The hand-pump linkage of a jack turns on three identical pins, so 24,000 are needed a year. Each passes through reamed 8 mm holes in a joint 20 mm wide over its outer faces. The hardest-worked one joins two cheeks, each 3.5 mm thick with 13 mm between them, to a plunger 12.5 mm wide, and carries 5.0 kN at the pump's overload pressure. The joints swing by up to 40 degrees at each stroke, outdoors and in dirt. A workshop must be able to take the pins out with hand tools.

At 24,000 a year a headed pin is worth its tooling: it is cold-headed from 23MnB4 in one blow, cross-drilled, then tempered to class 8.8.

The shank is 7.8 mm, which leaves 0.2 mm in the holes. Bending governs, not shear. With the load spread over the plunger's 12.5 mm, the moment is 2,513 N x (8.25 − 3.125) mm = 12.9 N m, or 276 MPa, against 640 MPa yield. Double shear is only 53 MPa.

A 12.5 x 2.5 mm head stops one side. On the other, a 2 mm hole for a split pin sits 22 mm from the head, so its edge clears the 20 mm joint by 1 mm. The shank runs on to 26 mm and tapers at its end to find the holes. Paint is kept off the running surface.

The model, in FreeCAD:

```python
"""Pivot pin."""

import FreeCAD as App
import Part
from FreeCAD import Vector

PIN_D = 8
PIN_L, PIN_HEAD_D, PIN_HEAD, SPLIT_D, SPLIT_AT = 26, 12.5, 2.5, 2, 22
PIN = [(6.8, -PIN_L), (PIN_D - 0.2, 1 - PIN_L), (PIN_D - 0.2, 0), (PIN_HEAD_D, 0), (PIN_HEAD_D, PIN_HEAD - 0.6), (PIN_HEAD_D - 1.2, PIN_HEAD)]

split_centre = Vector(0, 0, -SPLIT_AT)
split_hole = Part.makeCylinder(SPLIT_D / 2, PIN_D, split_centre, Vector(0, -1, 0)).fuse(
    Part.makeCylinder(SPLIT_D / 2, PIN_D, split_centre, Vector(0, 1, 0))
)

points = [(0, PIN[0][1]), *[(d / 2, z) for d, z in PIN], (0, PIN[-1][1])]
profile = Part.makePolygon([Vector(x, 0, z) for x, z in points + points[:1]])

result = (
    Part.Face(profile)
    .revolve(Vector(0, 0, 0), Vector(0, 0, 1), 360)
    .cut(split_hole)
)
Part.show(result)
```
